Please design the slider that tells a fitter how far to push a tube up through a clamp bar. The tube's end must come to rest 0.9 to 1.0 mm above the bar, for tubes from 6.35 to 19.05 mm.

Datum: x from the tube's axis, z from the bar's underside. This half of the bar fills x 0 to 14.3 and z 0 to 14.3. Its top and underside each have a groove from x 12.2 to 13.4, 1.2 mm deep, along which the slider runs from hole to hole.

A bent strip spring, 11.6 mm tall, 4.4 mm wide and about 2.4 mm deep as fitted, bears on the bar's side at z 7.15 and must be held by the slider, so that it stays where it is put.

A frame pushes the slider along. At the last hole there are 10.7 mm along the bar for it, with 4.7 mm free above the bar and 5 mm below. Loads are finger pushes. 8,000 a year.

One constant section can do the gauging and the guiding, so the stop is sawn from an aluminium 6063 extrusion in 10 mm lengths. An extrusion alone is not accurate enough for 0.1 mm, so the gauge face, the ribs and the spring's pocket are milled from one zero. 

The section is a C round the bar's side. Its arms and leg are 3 mm thick, and the upper arm reaches the tube's axis, with its underside 0.94 mm above the bar. Two ribs, 1.1 mm wide, stand 1.185 mm deep in the grooves, which leaves 0.015 mm of play each way. With 0.05 mm of play and the gauge face at 0.95 mm, a pushed tube would lift the stop to 1.0 mm, and nothing would be left for the stop's own give. If the C were only 1.8 mm thick, 10 N from a 6.35 mm tube would spring it open by about 0.08 mm, and once the push beat the spring, the ribs' 0.1 mm of side play would let the stop tip by another 0.06 mm, so the tube could end near 1.14 mm. At 3 mm the C gives only about 0.025 mm. The ribs' tips are 11.93 mm apart and the grooves' floors 11.9 mm; both must be held to ± 0.01 mm, or the stop binds, and for the finished bar this is asked of its designer. At least 15 N is asked of the spring's designer, at a fitted depth of 2.5 mm: 7.15 mm below the bar's top that holds 107 N mm, and 10 N at the tube's edge, 9.1 mm from the ribs, tips the stop with only 91 N mm. A tube that just touches the stop then ends at 0.925 mm, and one pushed with 10 N at 0.98 mm. That leaves at least 0.02 mm at either end for the making of stop and bar, so the first ones must be measured together. The stop takes 3.94 of the 4.7 mm above the bar, which leaves room for the 0.5 mm that the bar can lift in the frame, and 3.5 of the 5 mm below.

The leg stands 1.9 mm off the bar. A pocket of 12 × 4.8 mm, 0.6 mm deep, gives the spring 2.5 mm. The spring pushes the leg outward and draws both ribs against the grooves' outer walls, which takes up the side play.

The model, in FreeCAD:

```python
"""Height stop."""

import FreeCAD as App
import Part
from FreeCAD import Vector

BAR = 14.3  # 9/16 inch bar
GROOVE_X = 12.8
GROOVE_W = 1.2
GROOVE_DEPTH = 1.2
STOP_W = 10
STOP_OUT = 19.2
STOP_T = 3  # a thinner C springs open when a tube is pushed against it
TUBE_HEIGHT = 0.94
STOP_PLAY = 0.015  # each way
RIB_W = 1.1
POCKET_L, POCKET_W, POCKET_DEPTH = 12, 4.8, 0.6


def outline_body(corners, width):
    """A body of the given width from corners (x, z) or (x, z, fillet radius)."""
    points = [Vector(c[0], -width / 2, c[1]) for c in corners]
    body = Part.Face(Part.makePolygon(points + points[:1])).extrude(Vector(0, width, 0))
    for x, z, radius in (c for c in corners if len(c) == 3):
        corner = Vector(x, 0, z)
        edge = min(body.Edges, key=lambda e: e.CenterOfMass.distanceToPoint(corner))
        body = body.makeFillet(radius, [edge])
    return body


def stop_section(stock=0):
    """The drag spring draws both ribs against the outer walls of the grooves."""
    top, bottom, leg, far = BAR + TUBE_HEIGHT, -0.5, STOP_OUT - STOP_T, GROOVE_X + GROOVE_W / 2
    near, bite = far - RIB_W - stock, GROOVE_DEPTH - STOP_PLAY + stock
    return [(0, top - stock), (near, top - stock), (near, BAR - bite), (far, BAR - bite), (far, top), (leg, top, 0.5),
            (leg, bottom, 0.5), (far, bottom), (far, bite), (near, bite), (near, bottom - STOP_T, 0.5),
            (STOP_OUT, bottom - STOP_T, 1.5), (STOP_OUT, top + STOP_T, 1.5), (0, top + STOP_T, 0.4)]


def slot_face(x, z, length, width):
    """An upright slot in the plane at x, centred on height z."""
    r, h = width / 2, (length - width) / 2
    a, b = Vector(x, r, z - h), Vector(x, r, z + h)
    c, d = Vector(x, -r, z + h), Vector(x, -r, z - h)
    return Part.Face(Part.Wire([
        Part.LineSegment(a, b).toShape(),
        Part.Arc(b, Vector(x, 0, z + length / 2), c).toShape(),
        Part.LineSegment(c, d).toShape(),
        Part.Arc(d, Vector(x, 0, z - length / 2), a).toShape(),
    ]))


pocket = slot_face(STOP_OUT - STOP_T, BAR / 2, POCKET_L, POCKET_W).extrude(Vector(POCKET_DEPTH, 0, 0))

result = outline_body(stop_section(), STOP_W).cut(pocket)
Part.show(result)
```
